A thumb lever sets a truck's speed, forward or back. It sits on the end of a cross shaft in the tiller head, and the operator moves it without letting go of the hand bar.

- The shaft's round part ends 3 mm outside the head. From there an 8 mm square runs on for 21.5 mm, with an M4 thread in its end.
- The shaft turns 15° each way and centres itself.
- The hand bar is 30 mm in diameter. Its axis is parallel to the shaft and 40 mm below it.
- The thumb comes from the operator's side of the bar and presses with up to 50 N about 60 mm from the shaft.
- The lever must not rub on the head.
- It should be easy to see, and smooth to a bare thumb.
- Needed: 300 a year for this side of the head.

The thumb's 50 N at 60 mm puts 3 Nm on the square. The socket is 5.5 mm deep, so the pressure on its faces is about 3 x 3,000 / (8² x 5.5) = 26 MPa. Glass-filled nylon, PA6-GF30, takes that without the corners rounding. It is injection-moulded in orange.

The body is a hollow shell with a 2.5 mm wall, 24 mm deep. The socket hangs from its roof with 0.1 mm of play on each face. An M4 screw through the roof clamps it to the shaft's end, and the open side stays 3 mm off the head.

A tail reaches 56.5 mm down on the operator's side of the bar, where the thumb rests. The outer rim is rounded to 3.5 mm.

At 15° toward the bar the tail's face is 17.9 mm from the bar's axis, and the bar's radius is 15 mm, which leaves 2.9 mm. The play in the socket lets the tail swing about 1 mm further, so about 2 mm stays clear. A tail 3 mm nearer the bar would come to 14.9 mm from its axis and rub. Full travel must be checked on the first parts.

The part in CadQuery (millimetres):

```python
"""Near throttle wing.

The origin is on the shaft's axis, where its round part ends; z runs outward along the shaft, y up and x toward the operator.
"""

import math

import cadquery as cq

SHELL = 2.5
DRAFT = 2
WING = 24
SQUARE = 8


def outline(points):
    """A closed outline; a third number rounds that corner."""
    wire = cq.Wire.makePolygon([cq.Vector(x, y, 0) for x, y, r in points], close=True)
    for x, y, r in points:
        corner = min(wire.Vertices(), key=lambda v: (v.Center() - cq.Vector(x, y, 0)).Length)
        wire = wire.fillet2D(r, [corner])
    return wire


def dome(points, height, r, inset):
    """A drafted solid on an outline, its rim rounded."""
    profile = cq.Workplane("XY").add(outline(points)).toPending()
    if inset:
        profile = profile.offset2D(-inset)
    return profile.extrude(height - inset, taper=DRAFT).faces(">Z").edges().fillet(r - inset)


def square_socket(body, floor):
    depth = 5.5
    mouth = SQUARE + 0.2 + 2 * depth * math.tan(math.radians(1))
    base = cq.Workplane("XY", origin=(0, 0, floor - depth))
    boss = (
        base.sketch().rect(13, 13).vertices().fillet(3).finalize()
        .extrude(6.7, taper=-1)
    )
    # the socket widens towards its mouth
    socket = (
        cq.Workplane("XY", origin=(0, 0, floor - depth))
        .rect(mouth, mouth)
        .extrude(depth, taper=1)
    )
    return body.union(boss).cut(socket)


def wing_body(inset):
    # the tail stands far enough out to clear the hand bar at full travel
    points = [(-40, -2, 6), (-10, -13, 20), (25, -13, 10), (31, -58, 7), (49, -54, 8), (49, 2, 25), (18, 16, 20), (-8, 13, 20), (-35, 18, 6)]
    return dome(points, WING, 3.5, inset)


wing = wing_body(0).cut(wing_body(SHELL))
wing = square_socket(wing, WING - SHELL)
screw = cq.Workplane("XY", origin=(0, 0, WING - SHELL)).circle(4.5 / 2).extrude(SHELL)
result = wing.cut(screw)  # for its screw
```
